Each arm of an exhibition robot hangs on one of these, 200 a year. It swings from 4° to 135° about the lift axis and holds the servo that twists the arm. Measure from the axis's middle, arm hanging. The lift actuator, 60 mm in diameter, has its output face 28.5 mm to one side: pilot 12, six M4 on a 26 mm circle. On the other side a fixed plate ends at 27.5 mm and carries an 8 mm pin for an 8 x 16 x 5 bearing, and a 7 mm screw head, 16 mm from the axis, as the stop. The twist servo, 46 x 28 x 45, hangs from 45 to 90 mm down, its output in the middle and its long end 32 mm to one side, across the lift axis. Its top face has four M3 threads, 17 mm toward the long end and 4 mm the other way, ±8.5 mm along the lift axis. The arm's crossed roller bearing, 20 x 36 x 8, ends at 100.5 mm, held by a plate with M3 screws at ±18, ±12.5. Worst loads are 60 N sideways at the palm, 573 mm down, and 35 N m from the actuator.

The tug makes 60 N × 0.573 m = 34 N m at the lift axis, about the actuator's own peak, so I design for 35. One milled piece of 6061-T6 carries it from ear to bearing without a joint.

The ears are 6 mm thick and 44 mm wide, one screwed to the output and one on the ball bearing. Their web starts 40 mm down, which clears the actuator's 30 mm radius. An arc slot in the bearing's ear lets the stop's head run 1.7° past each end of the swing: 1° by its middle line, and 0.7° by 0.2 mm of play.

Below the web is a cage, open right through at right angles to the lift axis, so the servo slides in from the side. Its two walls are 3.5 mm thick and 44 mm deep. The lift's torque enters by the output's ear alone, since the other turns freely on its bearing, so I let the wall on that side take it all: 35,000 / 1,130 = 31 MPa. The web between that ear and that wall, 44 x 5 mm, is worked harder, in twist: 35,000 / (0.31 × 44 × 5²) = 103 MPa in shear, where 6061-T6 yields at about 160. The floor is 9.5 mm: 8 for the crossed roller bearing and a 1.5 mm lip. The bearing takes the arm's bending, and the servo only twists. M3 threads on the outside hold covers and cable clips.

CAD program (FreeCAD, mm):

```python
"""Shoulder yoke."""

import math
import FreeCAD as App
import Part
from FreeCAD import Vector

BOTH = (1, -1)
FAR = 400  # well beyond the piece
ARM_RANGE = dict(lift=(4, 135))
OVERRUN = 1  # degrees from the end of a range to the end of the stop slot's middle line
PITCH = {3: 0.5}
CLEAR = {3: 3.4, 4: 4.5}  # ISO 273
CAP = {4: 7}  # ISO 4762 heads
LEAD_IN = 0.3
N7 = 0.01

# Joint actuator
SHOULDER_LENGTH = 50  # rear face to output face
SHOULDER_PILOT, SHOULDER_PCD, SHOULDER_COUNT, SHOULDER_BOLT = 12, 26, 6, 4

# Twist servo
SERVO_WIDTH, SERVO_LENGTH = 28, 45
SERVO_FEET = ((17, 8.5), (17, -8.5), (-4, 8.5), (-4, -8.5))  # tapped holes in the rear face
SERVO_FOOT = 3  # their thread

B688_OUTSIDE, B688_WIDTH = 16, 5
R2008_OUTSIDE, R2008_WIDTH = 36, 8  # crossed rollers

SIDE_GAP = 1  # between a back plate and the idler ear
INSIDE_R = 4.5  # milled inside corners
STOP_ROOM = 0.4  # what a slot has over its stop screw's head
LIP = 1.5
EAR_LEAD = (1, 2)  # the bevel that leads a yoke over its drive

# The hinge's axis is y, the output looks along -y and the yoke hangs along -z
plate, ear, radius = 6, 6, 22
web = 40  # from the axis
web_t = 5
stop = 4  # thread of the cap screw whose head is the stop
half = (SHOULDER_LENGTH + plate + SIDE_GAP) / 2
outer = half + ear
sole = web + web_t
stop_r = radius - 2.5 - CAP[stop] / 2

# The twist servo's cage under the web
cage = 22  # half width, along the hinge
screws = (18, 12.5)  # x, y of the retainer's four screws
thread = 3  # of those
horn = sole + SERVO_LENGTH
floor = horn + SIDE_GAP + LIP + R2008_WIDTH

CAP_SCREWS, BAND_SCREW = ((-12, -41), (12, -41)), (-10, -77)  # x, z on the shoulder yoke
CLIPS = ((-cage, 25, -42.5), (-cage, -17, -95))  # the screws of the cable clips

X, Y, Z = Vector(1, 0, 0), Vector(0, 1, 0), Vector(0, 0, 1)


def polar(r, degrees):
    return r * math.cos(math.radians(degrees)), r * math.sin(math.radians(degrees))


def bolt_circle(d, count, start=0):
    return tuple(polar(d / 2, start + 360 * k / count) for k in range(count))


def corners(x, y):
    return tuple((a * x, b * y) for a in BOTH for b in BOTH)


def whole(points):
    """A symmetric outline from its half at +y."""
    return (*points, *((-p[0], *p[1:]) for p in reversed(points)))


def outline(points):
    """A face through corners (y, z) or (y, z, radius)."""
    spots = [Vector(0, p[0], p[1]) for p in points]
    turns = []
    for k, p in enumerate(spots):
        if len(points[k]) < 3:
            turns.append((p,))
            continue
        r = points[k][2]
        a = (spots[k - 1] - p).normalize()
        b = (spots[(k + 1) % len(spots)] - p).normalize()
        angle = a.getAngle(b) / 2
        run = r / math.tan(angle)
        middle = p + (a + b).normalize() * (r / math.sin(angle) - r)
        turns.append((p + a * run, middle, p + b * run))
    edges = []
    for k, turn in enumerate(turns):
        edges.append(Part.LineSegment(turns[k - 1][-1], turn[0]).toShape())
        if len(turn) > 1:
            edges.append(Part.Arc(*turn).toShape())
    return Part.Face(Part.Wire(edges))


def through_x(face):
    return face.translated(X * -FAR).extrude(X * (2 * FAR))


def bore(at, way, d, depth):
    return Part.makeCylinder(d / 2, depth, Vector(*at), way)


def lead_in(at, way, d):
    return Part.makeCone(d / 2 + LEAD_IN, d / 2, LEAD_IN, Vector(*at), way)


def cleared(at, way, thread, depth):
    return [bore(at, way, CLEAR[thread], depth)]


def tapped(at, way, thread, through=None, depth=None):
    if through:
        return [bore(at, way, thread, through)]
    depth = depth or 2 * thread + 1
    return [bore(at, way, thread, depth),
            bore(at, way, thread - PITCH[thread], depth + 3 * PITCH[thread])]


def bearing_seat(at, way, outside, depth, through):
    d = outside - N7
    return [bore(at, way, d, depth), lead_in(at, way, d), bore(at, way, outside - 3, through)]


def flange_holes():
    """Pilot bore and bolt circle, into the face that lies on a drive's flange."""
    at = (0, -outer, 0)
    holes = [bore(at, Y, SHOULDER_PILOT, ear), lead_in(at, Y, SHOULDER_PILOT)]
    for x, z in bolt_circle(SHOULDER_PCD, SHOULDER_COUNT, 180 / SHOULDER_COUNT):
        holes += cleared((x, -outer, z), Y, SHOULDER_BOLT, ear)
    return holes


def keyhole(radius, length):
    """A round end at the origin on a bar that runs down to length."""
    a, b = Vector(radius, 0, 0), Vector(-radius, 0, 0)
    c, d = Vector(-radius, 0, -length), Vector(radius, 0, -length)
    return Part.Face(Part.Wire([Part.Arc(a, Vector(0, 0, radius), b).toShape(),
                                Part.LineSegment(b, c).toShape(),
                                Part.LineSegment(c, d).toShape(),
                                Part.LineSegment(d, a).toShape()]))


def yoke_holes():
    holes = flange_holes()
    holes += bearing_seat((0, outer, 0), -Y, B688_OUTSIDE, B688_WIDTH, ear)
    holes += bearing_seat((0, 0, -floor), Z, R2008_OUTSIDE, R2008_WIDTH, R2008_WIDTH + 2 * LIP)
    for x, y in SERVO_FEET:
        holes += cleared((x, y, -web), -Z, SERVO_FOOT, web_t)
    for x, y in corners(*screws):
        holes += tapped((x, y, -floor), Z, thread, R2008_WIDTH + LIP)
    return holes


def yoke_body():
    """Two ears on a web. Under it hangs a twist servo's cage."""
    # The bevel and the ears run on past the round end, which trims them
    top = radius + EAR_LEAD[1]
    side = outline(whole(((half, -web, INSIDE_R),
                          (half, radius - EAR_LEAD[1]),
                          (half + 2 * EAR_LEAD[0], top),
                          (outer, top),
                          (outer, -sole),
                          (cage, -sole, INSIDE_R),
                          (cage, -floor, 1))))
    y = SERVO_WIDTH / 2 + INSIDE_R
    window = outline(whole(((y, -sole, INSIDE_R), (y, -horn - SIDE_GAP, INSIDE_R))))
    front = keyhole(radius, floor + 10).translated(Y * -FAR).extrude(Y * (2 * FAR))
    return through_x(side).cut(through_x(window)).common(front)


def stop_slot(swing):
    """The way of the stop screw's head through the idler ear."""
    start, end = 180 - swing[1] - OVERRUN, 180 - swing[0] + OVERRUN
    r = (CAP[stop] + STOP_ROOM) / 2

    def spot(distance, degrees):
        x, z = polar(distance, degrees)
        return Vector(x, 0, z)

    middle = (start + end) / 2
    inside, outside = stop_r - r, stop_r + r
    edges = [Part.Arc(spot(outside, start), spot(outside, middle), spot(outside, end)),
             Part.Arc(spot(outside, end), spot(stop_r, end) + spot(r, end + 90), spot(inside, end)),
             Part.Arc(spot(inside, end), spot(inside, middle), spot(inside, start)),
             Part.Arc(spot(inside, start), spot(stop_r, start) + spot(r, start - 90), spot(outside, start))]
    return Part.Face(Part.Wire([e.toShape() for e in edges])).extrude(Y * FAR)


def shoulder_yoke_holes():
    wall = cage - SERVO_WIDTH / 2 - INSIDE_R
    holes = yoke_holes()
    for side in BOTH:
        for x, z in CAP_SCREWS:
            holes += tapped((x, side * outer, z), Y * -side, 3)
        holes += tapped((BAND_SCREW[0], side * cage, BAND_SCREW[1]), Y * -side, 3, wall)
    for at in CLIPS:
        holes += tapped(at, X, 3, depth=5)
    return holes


def make_shoulder_yoke():
    part = yoke_body()
    for hole in shoulder_yoke_holes():
        part = part.cut(hole)
    return part.cut(stop_slot(ARM_RANGE["lift"])).removeSplitter()


result = make_shoulder_yoke()
Part.show(result)
```
